A servo motor sticks out horizontally behind the foot of a moving column on a grill. Cover it against grease and cloths.

Datum: the motor's axis where it leaves the column's rear face. The motor is 60 mm square and ends 193 mm behind that face; its plug points down, to 36 mm below the axis. The column's left side is 38 mm left of the axis, and you shouldn't stand out past it. A bracket that tows a cable chain is joined to your right side in a plane 49.5 mm right of the axis, from 187 to 217 mm behind the column. It pulls with about 20 N.

The column travels 300 mm. At its end, fixed parts stand 45 mm above the axis and 240 mm behind the column. The motor needs some air. 200 a year.

The motor wants a lid with three walls. The front is closed by the column, to which the hood is welded, and the underside stays open for the motor's plug and for air.

One blank of 1.5 mm 304 does it, laser cut with three flanges folded down 71 mm. The top is 40 mm above the axis, so it clears the motor by 8.5 mm and the fixed parts above by 5. The walls end 31 mm below the axis, just under the motor's body. The hood is 222 mm long, which leaves 27 mm behind the motor and 18 mm to the fixed parts at full travel.

The left wall lies just inside the column's side, and the right one in the bracket's plane, so the bracket is welded straight on. Four slots of 50 × 5 mm in the rear wall let warm air out, away from drips on the top.

The part in build123d (millimetres):

```python
"""Motor hood.

The origin lies on the floor under the grill's spit: x to the right, y to the rear, z up. The brief's datum, the motor's axis at
the column's rear face, is at (-421.5, -192, 125).
"""

from build123d import *

X, Y, Z = Vector(1, 0, 0), Vector(0, 1, 0), Vector(0, 0, 1)
CUT = Mode.SUBTRACT
WELD_GAP = 0.15  # each flange of a closed corner ends this far short of its neighbour's inner face
SHEET = 1.52
COLUMN_Y = (-349, -192)
HOOD_X, HOOD_REAR, HOOD_Z = (-459, -372), 30, (94, 165)


def place(point, way=Z, x_dir=None):
    """A place whose z points along way."""
    way = Vector(way).normalized()
    return Plane(point, x_dir=x_dir or (Y if abs(way.X) > 0.5 else X), z_dir=way).location


def across(axis, at):
    """The sketch plane square to an axis: its two coordinates are the other two, in order."""
    return {"x": Plane((at, 0, 0), Y, X), "y": Plane((0, at, 0), X, -Y), "z": Plane((0, 0, at), X, Z)}[axis]


def rect(u, v, r=0):
    return [(u[0], v[0], r), (u[1], v[0], r), (u[1], v[1], r), (u[0], v[1], r)]


def outline(plane, corners):
    """A sketch through corners (u, v) or (u, v, radius)."""
    with BuildSketch(plane) as sketch:
        Polygon(*[c[:2] for c in corners], align=None)
        for u, v, r in (c for c in corners if len(c) == 3 and c[2]):
            fillet(sketch.vertices().sort_by_distance((u, v, 0))[0], r)
    return sketch.sketch


def slots(places, length, width, depth):
    """Slots along each place's x, cut along its z."""
    with BuildSketch(*[Plane(p) for p in places]) as sketch:
        SlotOverall(length, width)
    extrude(sketch.sketch, depth, mode=CUT)


def sheet_section(line, t):
    """Corners of a sheet that lies left of the line; inside radius t, or a corner's third number."""
    points = [Vector(*p[:2]) for p in line]
    ways = [(b - a).normalized() for a, b in zip(points, points[1:])]
    near, far = [], []
    for k, point in enumerate(points):
        before, after = ways[max(k - 1, 0)], ways[min(k, len(ways) - 1)]
        other = point + Z.cross(before + after) * (t / (1 + before.dot(after)))
        r, turn = line[k][2] if len(line[k]) == 3 else t, before.cross(after).Z
        radii = (0, 0) if abs(turn) < 1e-9 else (r + t, r) if turn > 0 else (r, r + t)
        near.append((point.X, point.Y, radii[0]))
        far.append((other.X, other.Y, radii[1]))
    return near + far[::-1]


def flange(a, b, inward, toward, depth, t):
    """A square flange on the edge a to b of a sheet's outer face; inward points into that face."""
    a, b = Vector(a), Vector(b)
    section = outline(Plane(a, inward, inward.cross(toward)), sheet_section([(0, depth), (0, 0), (2 * t + 0.5, 0)], t))
    extrude(section, (b - a).length, dir=(b - a).normalized())


def panel(axis, at, toward, corners, t, flanges, relief=0, closed=False):
    """A flat with its outer face at `at` and square flanges {edge number: depth}; corners run anticlockwise. Closed: neighbouring flanges meet, to be welded."""
    plane, count = across(axis, at), len(corners)
    points = [Vector(*c[:2]) for c in corners]
    inward = [Z.cross((points[(k + 1) % count] - p).normalized()) for k, p in enumerate(points)]
    setback = [2 * t * (k in flanges) for k in range(count)]
    flat = []
    for k, point in enumerate(points):
        (m, n), (e, f) = (inward[k - 1], inward[k]), (setback[k - 1], setback[k])
        flat.append(point + Vector(e * n.Y - f * m.Y, f * m.X - e * n.X) / m.cross(n).Z)
    extrude(outline(plane, [(p.X, p.Y, *c[2:]) for p, c in zip(flat, corners)]), t, dir=toward)
    for k, depth in flanges.items():
        a, b = (plane.from_local_coords(flat[j] - inward[k] * 2 * t) for j in (k, (k + 1) % count))
        along, into = (b - a).normalized(), plane.x_dir * inward[k].X + plane.y_dir * inward[k].Y
        flange(a + along * relief, b - along * relief, into, toward, depth, t)
        for end, way, neighbour in ((a, -along, (k - 1) % count), (b, along, (k + 1) % count)):
            if closed and neighbour in flanges:
                extrude(outline(Plane(end, into, into.cross(toward)), rect((0, t), (2 * t, depth))), t - WELD_GAP, dir=way)


deep = HOOD_Z[1] - HOOD_Z[0]
with BuildPart() as part:
    panel("z", HOOD_Z[1], -Z, rect(HOOD_X, (COLUMN_Y[1], HOOD_REAR)), SHEET, {1: deep, 2: deep, 3: deep})
    slots([place((sum(HOOD_X) / 2, HOOD_REAR, z), -Y) for z in range(106, 150, 12)], 50, 5, SHEET)

result = part.part
```
